When a probe port on a bioreactor's lid isn't in use, something has to close it. Please design that closure; we need 300 a year.

Heights are from the lid's top face. The port has a PG13.5 thread (20.4 x 1.41 mm), 6 mm deep, then a slightly wider relief down to a flat floor at -9.5. Below the floor a 12.4 mm bore opens into the vessel, with a 0.5 mm chamfer at its mouth. The seal is a 14 x 2 O-ring on that floor, and it should come out together with the closure. The nearest neighbouring head begins 21 mm from the port's axis.

Staff fit it by hand or with a screwdriver, at about 1.5 N m. It holds 0.5 bar and is steamed at 121 °C.

The squeeze on the O-ring should not depend on who tightens the plug. The 23 mm head therefore seats on the lid, and a shoulder 7.9 mm below it stops 1.6 mm above the port's floor. The 2 mm cord is then squeezed by 20%, however hard the plug is turned.

The O-ring sits on a short neck that widens from 14.3 to 14.9 mm at its end. The ring's bore is 14 mm, so it has to stretch to come off and leaves the port with the plug. The neck ends 0.2 mm above the floor.

The thread runs down to the shoulder and has a relief under the head, so the head can seat fully. The head is 12 mm high for the fingers, with a 1.5 mm slot for a screwdriver, and leaves 9.5 mm to its neighbour. A 10 mm hollow opens downwards, so it drains.

It is turned from 316L bar and the slot is milled.

CAD program (FreeCAD, mm):

```python
"""Probe plug."""

import FreeCAD as App
import Part
from FreeCAD import Vector

EDGE, HEAD_EDGE = 0.5, 0.8  # chamfers
SLOT_W, SLOT_DEPTH = 1.5, 2  # for a screwdriver
SQUEEZE = 0.8
PORT_DEPTH = 9.5
PROBE_PORT = (20.4, 1.41, 19, 12.4)  # PG13.5 to DIN 40430, for 12 mm electrodes
PROBE_PLUG = (23, 12)
PROBE_RING = (14, 2)
PROBE_HOLLOW = 10
PLUG_RELIEF = 1.5
NECK_STRETCH, BEAD_STRETCH, BEAD_H, BEAD_Z = 0.3, 0.9, 0.3, 0.2 - PORT_DEPTH  # over the O-ring's bore: an undercut neck keeps it on the plug


def section(*points):
    """The half section through (radius, height) points."""
    corners = [Vector(x, 0, z) for x, z in points]
    return Part.Face(Part.makePolygon(corners + corners[:1]))


def plug_depth(port):
    """The probe plug is threaded to its shoulder, like a probe."""
    return PORT_DEPTH - SQUEEZE * PROBE_RING[1] - port[1] / 2


def make_plug(port, head, ring, *nose):
    """Its head seats on the plate, and its shoulder then squeezes the O-ring on the port's floor."""
    r, root, end, shoulder = port[0] / 2, port[2] / 2 - EDGE, -plug_depth(port), SQUEEZE * ring[1] - PORT_DEPTH
    bead = (ring[0] + BEAD_STRETCH) / 2
    neck = [(bead, BEAD_Z), (bead, BEAD_Z + BEAD_H), ((ring[0] + NECK_STRETCH) / 2, shoulder), (root, shoulder)]
    rim = [(head[0] / 2, head[1] - HEAD_EDGE), (head[0] / 2 - HEAD_EDGE, head[1])]
    profile = section(*nose, *neck, (r, end), (r, -PLUG_RELIEF), (root, -PLUG_RELIEF), (root, 0), (head[0] / 2, 0), *rim, (0, head[1]))
    body = profile.revolve(Vector(0, 0, 0), Vector(0, 0, 1), 360)
    # the slot runs out past the head on both sides and above
    slot = Part.makeBox(head[0] + 2, SLOT_W, SLOT_DEPTH + 1, Vector(-head[0] / 2 - 1, -SLOT_W / 2, head[1] - SLOT_DEPTH))
    return body.cut(slot)


plug = make_plug(PROBE_PORT, PROBE_PLUG, PROBE_RING, (0, BEAD_Z))
hollow = Part.makeCylinder(PROBE_HOLLOW / 2, PROBE_HOLLOW, Vector(0, 0, BEAD_Z))

result = plug.cut(hollow)
Part.show(result)
```
